This rail crosses the open front of a machine hood between two corner posts that stand 2,420 mm apart, face to face. The posts are 40 mm square and have an 8.2 mm slot with a 4.3 mm lip down the middle of each face. At the rail's height a 6.2 mm hole through the post lets a key in along the rail's axis. In the worse of its two places the rail carries a sheet front above and a clear visor below, 62 N together. Both are held at five places along its length by nuts and clips made for the same slot, and a trim strip snaps into the front. Sixty rails are needed a year for indoor use.

Everything that hangs on this rail uses nuts and clips for an 8 mm slot, so a slotted 40 mm aluminium profile does the job without a drilled hole along its length. Fixings can also be shifted on site.

The span decides the size. With its own 4.7 kg the rail carries 108 N. At I = 112,000 mm⁴ it sags 5 x 108 x 2,420³ / (384 x 69,000 x 112,000) = 2.6 mm on free ends, which the visor's clips can follow.

The profile is sawn to 2,420 mm. Its 6.8 mm core is the tapping size for M8, so each end gets a thread 22 mm deep. A screw's head slides in the post's slot and is tightened through the key hole, and no bracket stands in the opening. The rail is anodised.

CAD program (FreeCAD, mm):

```python
"""Front member."""

import FreeCAD as App
import Part
from FreeCAD import Vector

HALF_W = 1250
PROFILE, SLOT, CORE = 40, 8.2, 6.8
LIP = 4.3
OPEN_X = HALF_W - PROFILE
RIGHT = Vector(1, 0, 0)
LEFT = Vector(-1, 0, 0)


def prism(outline, start, end):
    """Extrudes corners (y, z) along x."""
    points = [Vector(start, y, z) for y, z in outline]
    wire = Part.makePolygon(points + points[:1])
    return Part.Face(wire).extrude(Vector(end - start, 0, 0))


def quartered(points):
    return [[(c * u + s * v, c * v - s * u) for u, v in points] for c, s in ((1, 0), (0, 1), (-1, 0), (0, -1))]


def slotted_section(size):
    """Outline and voids of the 40 mm profile with 8 mm slots."""
    face, under, mouth = size / 2, size / 2 - LIP, SLOT / 2
    half = [(5.5, 7.5), (10, 12), (10, under), (mouth, under), (mouth, face - 1), (5.2, face - 1), (5.2, face), (face - 1, face)]
    voids = quartered([(12.5, 12.5), (17.8, 12.5), (17.8, 17.8), (12.5, 17.8)])
    side = [(-u, v) for u, v in reversed(half)] + half
    return [p for quarter in quartered(side) for p in quarter], voids


def profile(size, length):
    """A length of profile with tapped ends."""
    outline, voids = slotted_section(size)
    left, right = Vector(-length / 2, 0, 0), Vector(length / 2, 0, 0)

    part = prism(outline, -length / 2, length / 2)
    part = part.cut([prism(void, -length / 2, length / 2) for void in voids])
    part = part.cut(Part.makeCylinder(CORE / 2, length, left, RIGHT))

    # M8 threads, 22 deep, at full diameter
    part = part.cut(Part.makeCylinder(8 / 2, 22, left, RIGHT))
    part = part.cut(Part.makeCylinder(8 / 2, 22, right, LEFT))
    return part


result = profile(PROFILE, 2 * OPEN_X)
Part.show(result)
```
